Two cylinders hold a grab shut; this block joins their oil to the valve that lets it go. Datum: the cartridge axis where it meets the tank wall; x right, y up, z away from the wall, in mm.
- An ISO 7368 size 25 cartridge enters from the front, under a cover with four M12 screws on a 58 square, a pilot feed at x = -33 and a drain at x = 33.
- Cylinder couplings, M33 x 2, enter from above at z = 36 and 106, through a deck whose underside is at y = 125.
- On the wall: a 25 mm outlet at the axis, 8 mm drains at (33, 0) and (28, 75), M12 screws at x = ±35, y = -62 and 100.
- It also takes a relief cartridge and a gauge coupling, both M20 x 1.5.
- A beam side stands at x = -55.
- 350 bar; 40 a year.

At 350 bar, with this many crossing passages and 40 a year, a solid block of C45 milled from flat bar is the safe choice. It measures 100 x 200 x 150 mm, which leaves 5 mm to the deck and to the beam side.

The stepped cavity, 45 then 34 mm, runs on as a 25 mm bore straight to the tank. The front coupling's 24 mm bore leads to the cartridge's side inlet. An 18.5 mm gallery at y = 75 crosses it and the rear coupling's bore, so both cylinders share one pressure. The gauge coupling closes the gallery's mouth, and the relief valve enters it from the right, with its own drain to the wall.

The tightest wall is the 6.5 mm between the cavity and the right-hand drain, which carries only tank oil. Long screw and drain holes are drilled from both faces to meet halfway. O-ring recesses are cut in the wall face.

The model, in OpenSCAD:

```openscad
// Valve block. The origin lies on the cartridge's axis in the front face; the wall face, the brief's z = 0, is at z = -150 here.

$fn = 96;
eps = 0.01;

VALVE_W = 100;
VALVE_L = 150;
VALVE_UP = 120;
VALVE_DOWN = 80;
CAVITY = [45, 58];  // diameter, depth
NOSE = [34, 72];
OUTLET_D = 25;
INLETS = [-44, -114];
GALLERY_Y = 75;
PILOT_OFF = 33;
COVER_SCREW_OFF = 29;
VALVE_SCREWS = [for (x = [-35, 35], y = [-62, 100]) [x, y]];
RELIEF_Z = -85;
RELIEF_DRAIN_X = 28;

DRAINS = [[PILOT_OFF, 0], [RELIEF_DRAIN_X, GALLERY_Y]];
COVER_SCREWS = [for (x = [-1, 1], y = [-1, 1]) COVER_SCREW_OFF * [x, y]];
SMALL_RECESS = [14, 1.6];  // for 10 x 2 O-rings
LARGE_RECESS = [36, 2.4];  // for 30 x 3 O-rings
RELIEF_AT = [VALVE_W / 2, GALLERY_Y, RELIEF_Z];
RELIEF_CHAMBER = [18.5, 31];
RELIEF_NOSE_D = 14;

// Rotations that point a drill into the block from each face
FROM_RIGHT = [0, -90, 0];
FROM_LEFT = [0, 90, 0];
FROM_TOP = [90, 0, 0];
FROM_FRONT = [180, 0, 0];
FROM_WALL = [0, 0, 0];


// A blind hole; depth runs to the drill's tip.
module drilled(at, into, d, depth, point = 140) {
    cone = d / 2 * tan(90 - point / 2);
    translate(at)
        rotate(into)
            rotate_extrude()
                polygon([[0, -eps], [d / 2, -eps], [d / 2, depth - cone], [0, depth]]);
}

module front_drillings() {
    drilled([0, 0, 0], FROM_FRONT, OUTLET_D, VALVE_L + 6);
    drilled([0, 0, 0], FROM_FRONT, NOSE[0], NOSE[1], 180);
    drilled([0, 0, 0], FROM_FRONT, CAVITY[0], CAVITY[1], 180);
    drilled([0, GALLERY_Y, 0], FROM_FRONT, 18.5, 4 - INLETS[1]);
    drilled([-PILOT_OFF, 0, 0], FROM_FRONT, 5, 1 - INLETS[0]);
    drilled([PILOT_OFF, 0, 0], FROM_FRONT, 8, VALVE_L / 2 + 3);
    for (p = COVER_SCREWS)
        drilled([p[0], p[1], 0], FROM_FRONT, 10.2, 32);
    for (p = VALVE_SCREWS)
        drilled([p[0], p[1], 0], FROM_FRONT, 13.5, VALVE_L / 2 + 5);
}

module wall_drillings() {
    drilled([PILOT_OFF, 0, -VALVE_L], FROM_WALL, 8, VALVE_L / 2 + 3);
    drilled([DRAINS[1][0], DRAINS[1][1], -VALVE_L], FROM_WALL, 8, VALVE_L + RELIEF_Z);
    for (p = VALVE_SCREWS)
        drilled([p[0], p[1], -VALVE_L], FROM_WALL, 13.5, VALVE_L / 2 + 5);
    for (p = DRAINS)
        drilled([p[0], p[1], -VALVE_L], FROM_WALL, SMALL_RECESS[0], SMALL_RECESS[1], 180);
    drilled([0, 0, -VALVE_L], FROM_WALL, LARGE_RECESS[0], LARGE_RECESS[1], 180);
}

module side_drillings() {
    drilled(RELIEF_AT, FROM_RIGHT, RELIEF_CHAMBER[0], RELIEF_CHAMBER[1], 180);
    drilled(RELIEF_AT, FROM_RIGHT, RELIEF_NOSE_D, VALVE_W / 2, 180);

    drilled([0, VALVE_UP, INLETS[0]], FROM_TOP, 24, VALVE_UP - 10);
    drilled([0, VALVE_UP, INLETS[1]], FROM_TOP, 24, VALVE_UP - GALLERY_Y + 16);
    for (z = INLETS)
        drilled([0, VALVE_UP, z], FROM_TOP, 31, 26, 180);

    drilled([-VALVE_W / 2, 0, INLETS[0]], FROM_LEFT, 7, 32);
}

// Threads, bored to their nominal diameter
module threads() {
    drilled([0, GALLERY_Y, 0], FROM_FRONT, 20, 17, 180);  // M20 x 1.5
    for (p = COVER_SCREWS)
        drilled([p[0], p[1], 0], FROM_FRONT, 12, 24, 180);  // M12 x 1.75
    for (z = INLETS)
        drilled([0, VALVE_UP, z], FROM_TOP, 33, 22, 180);  // M33 x 2
    drilled(RELIEF_AT, FROM_RIGHT, 20, 15, 180);  // M20 x 1.5
    drilled([-VALVE_W / 2, 0, INLETS[0]], FROM_LEFT, 8, 10, 180);  // M8 x 1
}

difference() {
    translate([-VALVE_W / 2, -VALVE_DOWN, -VALVE_L])
        cube([VALVE_W, VALVE_DOWN + VALVE_UP, VALVE_L]);
    front_drillings();
    wall_drillings();
    side_drillings();
    threads();
}
```
